We need the floor of two cupboard bays that sit over a wide drawer. Positions are back from the shelf's front edge and left or right of its middle.

It fits between two sides 867 apart. A 15 mm partition stands along the middle and brings 240 N; 9 kg of goods lie on the rest. Underneath are a steel bar 20 wide, centred 85 back, with M6 bolts 290 either side, and a 15 mm rear panel centred 332.5 back. Two back sheets begin 344 back, and the strip joining them, 12 wide, stands 1 further forward at the middle. Two door catches screw on top, 7.2 back, at 32.5 and 67.5 either side.

The joints to the sides must not show from above. The buyer has only a screwdriver and a hex key. Indoors, dry; 10,000 a year.

The partition runs front to back across both the bar and the rear panel, so its load goes almost straight down into them, and the shelf itself only bridges the 230 between. A 15 mm foil-faced MDF board, 867 x 344, is enough.

To keep the top clean, the cams for the sides go in the underside, two at each end. Their bores are 12.5 deep and leave 2.5. Dowels beside them carry the shear. The partition is held by two 5 x 40 screws from below and located by two dowels; the rear panel gets two cam pins and two dowels. M6 inserts for the bar sit in holes 12 deep.

The joining strip would foul a straight rear edge by 1, so I rout a relief there, 1.5 deep and 14 wide at its floor, with round ends for the cutter. Four pilots in the rear edge hold the back sheets. Only the front edge shows, so only that one is banded.

The model, in OpenSCAD:

```openscad
// Main shelf, top up. The origin is the board's centre and y runs to the rear, so the front edge is at y = -172; y in the cabinet is 2 more.

$fn = 96;
EPS = 0.01;

HANDS = [-1, 1];
DEPTH = 380;
BOARD = 15;
SIDE_D = 360;
INSIDE = 867; // between the sides
SHELF_D = 344;
REAR_IN = 3;
STRIP_WALL = 1;
RELIEF_W = 14; // the strip passes through the relief, in the main shelf's rear edge
RELIEF_DEEP = 1.5;
RELIEF_R = 5;
BACK_SCREWS = 256; // apart, in each row
WALL_X = INSIDE / 2;
BAY_W = (INSIDE - BOARD) / 2;
BAY_X = (BAY_W + BOARD) / 2;
FRONT = DEPTH / 2 - SIDE_D;
BACK_Y = FRONT + SHELF_D;
REAR = BACK_Y - STRIP_WALL;
REAR_PANEL_Y = REAR - REAR_IN - BOARD / 2;
STAND_OFF = 3;
DOOR_Y = FRONT - STAND_OFF;
BAR_BOLTS = [-290, 290];
BAR_Y = FRONT + 85;
PITCH = 32; // 32 mm system: a dowel from its cam
INSET = 40; // a cam from the panel's corner
REAR_CAM_X = 190;
CAM_D = 15;
CAM_DEEP = 12.5;
CAM_REACH = 30;
PIN_PILOT = 5; // cam pin 7 x 39, the stock size for a reach of 30
PIN_DEEP = 12;
PIN_BORE = 8;
DOWEL_D = 8; // dowel 8 x 30, DOWEL_IN of it in the face, with room at each end
DOWEL_L = 30;
DOWEL_IN = 10;
DOWEL_ROOM = 0.5;
INSERT_PILOT = 9; // M6 x 10 insert
INSERT_DEEP = 12;
SCREW_D = 5;
SCREW_CLEAR = 5.5;
PRESSING = 1.2;
PAN_PILOT = 2;
PAN_DEEP = 11;
CATCH_X = 50;
CATCH_SCREWS = 35;
CATCH_BACK = 9;
SHELF_Y = FRONT + SHELF_D / 2; // the shelf's centre in the cabinet

OUTER_Y = [FRONT + INSET, REAR - INSET];
INNER_Y = [FRONT + INSET + PITCH, REAR - INSET - PITCH];
OUTER_X = [-REAR_CAM_X, REAR_CAM_X];
INNER_X = [PITCH - REAR_CAM_X, REAR_CAM_X - PITCH];
EAR_HOLES = [
    for (h = HANDS) for (k = HANDS)
        [h * CATCH_X + k * CATCH_SCREWS / 2, DOOR_Y + PRESSING + CATCH_BACK]
];
LOW_BACK_SEATS = [for (h = HANDS) for (k = HANDS) [h * BAY_X + k * BACK_SCREWS / 2, 0]];

// Frames on the shelf's faces, z into the board, with y measured in the cabinet
module underside() {
    translate([0, -SHELF_Y, -BOARD / 2]) children();
}

module top() {
    translate([0, -SHELF_Y, BOARD / 2]) mirror([0, 0, 1]) children();
}

module back_edge() {
    translate([0, SHELF_D / 2, 0]) rotate([90, 0, 0]) children();
}

module end(h) {
    translate([h * WALL_X, -SHELF_Y, 0]) rotate([0, -90 * h, 0]) children();
}

// Blind holes
module holes(places, d, depth) {
    for (p = places)
        translate([p[0], p[1], -EPS]) cylinder(d = d, h = depth + EPS);
}

module countersunk_hole() {
    translate([0, 0, -EPS]) {
        cylinder(d = SCREW_CLEAR, h = BOARD + 2 * EPS);
        cylinder(r1 = SCREW_D + EPS, r2 = 0, h = SCREW_D + EPS);
    }
}

module relief() {
    translate([0, SHELF_D / 2 - RELIEF_DEEP + RELIEF_R, 0])
        linear_extrude(2 * BOARD, center = true)
            hull()
                for (h = HANDS)
                    translate([h * RELIEF_W / 2, 0]) circle(r = RELIEF_R);
}

difference() {
    cube([INSIDE, SHELF_D, BOARD], center = true);
    relief();

    // Cam housings, and the edge bores for pins and dowels
    for (h = HANDS) {
        underside() holes([for (y = OUTER_Y) [h * (WALL_X - CAM_REACH), y]], CAM_D, CAM_DEEP);
        end(h) holes([for (y = OUTER_Y) [0, y]], PIN_BORE, CAM_REACH);
        end(h) holes([for (y = INNER_Y) [0, y]], DOWEL_D, DOWEL_L - DOWEL_IN + DOWEL_ROOM);
    }

    // Pin pilots, dowel holes and countersunk screw holes
    underside() holes([for (x = OUTER_X) [x, REAR_PANEL_Y]], PIN_PILOT, PIN_DEEP);
    underside() holes([for (x = INNER_X) [x, REAR_PANEL_Y]], DOWEL_D, DOWEL_IN + DOWEL_ROOM);
    top() holes([for (y = INNER_Y) [0, y]], DOWEL_D, DOWEL_IN + DOWEL_ROOM);
    underside()
        for (y = OUTER_Y)
            translate([0, y, 0]) countersunk_hole();

    // Inserts, door catches and back panel screws
    underside() holes([for (x = BAR_BOLTS) [x, BAR_Y]], INSERT_PILOT, INSERT_DEEP);
    top() holes(EAR_HOLES, PAN_PILOT, PAN_DEEP);
    back_edge() holes(LOW_BACK_SEATS, PAN_PILOT, PAN_DEEP);
}
```
